This is the rear cover of a walking robot's left thigh, for indoor use with rough handling; 100 are needed yearly.

Datum: the crossing of hip roll and yaw axes, x outward, y back, z up, in mm. It closes against the front cover at y 9. The frame has M3 threads for it at y 20, z −95 in the inner face (x −41), and at y 20, z −255 in the outer face (x 21). A round frame plate about the knee drive reaches back to y 72. The drive itself, 116 across and centred at y 12, z −132, comes out of the thigh's outer side; its cap, 140 across, stands on a 9.6 mm post at y 25, z −201. From under a hood of this cap a 5 mm cable enters the thigh near y 12, z −201, and runs on past the knee. Above the cover, the ring that carries the hip roll drive reaches down to z −59, and the thigh turns 45° each way under it.

What matters most is the knee: its axis lies at y 0, z −320, and the shin, covered from x −47.5 to 41, must swing up behind the thigh by 125°.

The folding shin decides the shape. Between x −48 and 42 the rear wall ends at about z −200, and from there the opening slopes forward and down to the seam. Only the two sides run on towards the knee, as cheeks beside the calf. That leaves at least 0.5 mm on the inner side and 1 mm on the outer.

Above the opening the wall bulges to y 79. With 2 mm of thickness, it clears the frame plate by about 5 mm. The outer side has its part of the 119 mm drive opening, an 11 mm hole for the cap's post and, 1 mm from that hole, its part of the 13 mm wide cable way at the seam. The top edge, at z −61, passes 2 mm under the hip's ring.

Two counterbored posts, 9.6 mm across, take M3 × 8 screws into the frame. The opening cuts away almost half of the lower one, so its screw head bears only on the front half; that is the price of the full knee bend. Powder-printed PA12 makes cheeks, posts and openings in one piece without tooling, and is then painted.

The part in CadQuery (millimetres):

```python
"""Left thigh back."""

import math
import cadquery as cq

KNEE_IN = 10
KNEE_DRIVE = (12, -132)  # y, z from the hip roll axis
CLEAR = 3.4  # M3, ISO 273 medium
COUNTERBORE = 6.2
DRIVE_OUTSIDE = 116
SHIN_HALF = 18
CHEEK_THICK = 12
KNEE_FACE = -1
INNER_PLATE = -KNEE_IN - SHIN_HALF - 1  # faces toward the shin
OUTER_PLATE = -KNEE_IN + SHIN_HALF + 1
GRIP = 3
THIGH_POSTS = [(-1, INNER_PLATE - CHEEK_THICK, 20, -95), (1, OUTER_PLATE + CHEEK_THICK, 20, -255)]  # way along x, foot of the post
WALL = 2
SEAM = 0.3


def rod(diameter, x0, x1, y, z):
    return cq.Workplane("YZ", origin=(x0, y, z)).circle(diameter / 2).extrude(x1 - x0)


def section(height, x0, x1, y0, y1, n):
    x, y, half, edges = (x0 + x1) / 2, (y0 + y1) / 2, (x1 - x0) / 2, []
    for deep in (y1 - y, y0 - y):
        turns = [k * math.pi / 400 for k in range(401)]
        rise = [abs(math.sin(t)) ** (2 / n) if 0 < k < 400 else 0 for k, t in enumerate(turns)]
        fine = [cq.Vector(x + half * math.copysign(abs(math.cos(t)) ** (2 / n), math.cos(t)), y + deep * r, height)
                for t, r in zip(turns, rise)]
        run = [0]
        for a, b in zip(fine, fine[1:]):
            run.append(run[-1] + (b - a).Length)
        points = [fine[0]]
        for k in range(1, 12):
            s = run[-1] * k / 12
            i = sum(r <= s for r in run) - 1
            points.append(fine[i] + (fine[i + 1] - fine[i]) * ((s - run[i]) / (run[i + 1] - run[i])))
        points.append(fine[-1])
        ways = [cq.Vector(0, math.copysign(run[-1] / 12, way * deep), 0) for way in (1, -1)]
        edges.append(cq.Edge.makeSpline(points, tangents=ways, parameters=list(range(13)), scale=False))
    return cq.Wire.assembleEdges(edges)


def even(rows):
    """Rows at even steps, on curves that pass through the given ones and never overshoot them."""
    pairs = list(zip(rows, rows[1:]))
    steps = [math.hypot(b[0] - a[0], max(abs(v - u) for u, v in zip(a[1:5], b[1:5]))) for a, b in pairs]
    rates = [[(v - u) / h for u, v in zip(a, b)] for (a, b), h in zip(pairs, steps)]
    slopes = [rates[0], *([2 * p * q / (p + q) if p * q > 0 else 0 for p, q in zip(a, b)] for a, b in zip(rates, rates[1:])), rates[-1]]
    out, count = [], min(max(round(sum(steps) / 13), 14), 44)
    for i in range(count):
        s, k = i * sum(steps) / (count - 1), 0
        while k < len(steps) - 1 and s > steps[k]:
            s, k = s - steps[k], k + 1
        t, h = s / steps[k], steps[k]
        out.append([(1 + 2 * t) * (1 - t) ** 2 * a + t * (1 - t) ** 2 * h * p + t * t * (3 - 2 * t) * b + t * t * (t - 1) * h * q
                    for a, b, p, q in zip(rows[k], rows[k + 1], slopes[k], slopes[k + 1])])
    return out


def skin(rows, inset=0.0):
    """The smooth body through the rows, or the one that lies inset inside it."""
    rows = even(rows)
    near = [(rows[max(k - 1, 0)], rows[min(k + 1, len(rows) - 1)]) for k in range(len(rows))]
    shift = lambda a, b, i: inset * min(math.hypot(1, (b[i] - a[i]) / (b[0] - a[0])), 5) * (1 if i % 2 else -1)
    rows = [(r[0], *(r[i] + shift(a, b, i) for i in range(1, 5)), r[5]) for r, (a, b) in zip(rows, near)]
    return cq.Workplane(obj=cq.Solid.makeLoft([section(*r) for r in rows]))


THIGH_ROWS = [(-324, -34, 24, -38, 30, 3), (-314, -49, 39, -47, 38, 3.3), (-292, -55, 49, -59, 48, 3.6), (-262, -57, 53, -66, 58, 3.8),
              (-205, -57, 57, -70, 70, 3.9), (-132, -57, 58, -68, 79, 3.9), (-108, -57, 58, -66, 78, 3.9), (-58, -52, 54, -56, 66, 3.6)]
THIGH_SEAM = 9
THIGH_TOP = -61

# the room inside, with a counterbored post left standing at each screw
room = skin(THIGH_ROWS, WALL)
for way, x, y, z in THIGH_POSTS:
    room = room.cut(rod(9.6, x, x + way * 90, y, z))

thigh = skin(THIGH_ROWS).cut(room)
for way, x, y, z in THIGH_POSTS:
    head = x + way * GRIP
    thigh = thigh.cut(rod(CLEAR, x - way * 0.5, head + way * 0.5, y, z))
    thigh = thigh.cut(rod(COUNTERBORE, head, head + way * 90, y, z))

# the shin folds in here
fold = (
    cq.Workplane("YZ", origin=(-48, 0, 0))
    .polyline([(8, -330), (8, -280), (44, -208), (90, -198), (90, -330)])
    .close()
    .extrude(90)
    .edges(cq.selectors.NearestToPointSelector((-3, 44, -208)))
    .fillet(12)
)
thigh = thigh.cut(fold)

# knee drive, and the screw of its cap
thigh = thigh.cut(rod(DRIVE_OUTSIDE + 3, KNEE_FACE + 20, KNEE_FACE + 99, *KNEE_DRIVE))
cap_head = OUTER_PLATE + CHEEK_THICK + GRIP
thigh = thigh.cut(rod(11, cap_head, cap_head + 90, KNEE_DRIVE[0] + 13, -201))

# cable way under the hood
thigh = thigh.cut(cq.Workplane("YZ", origin=(30, KNEE_DRIVE[0], -201)).slot2D(34, 13, 90).extrude(69))

# the half behind the seam, below the flat top
back = (
    cq.Workplane("XY")
    .box(600, 300, 500, centered=(True, False, False))
    .translate((0, THIGH_SEAM + SEAM / 2, THIGH_TOP - 500))
)
result = thigh.intersect(back)
```
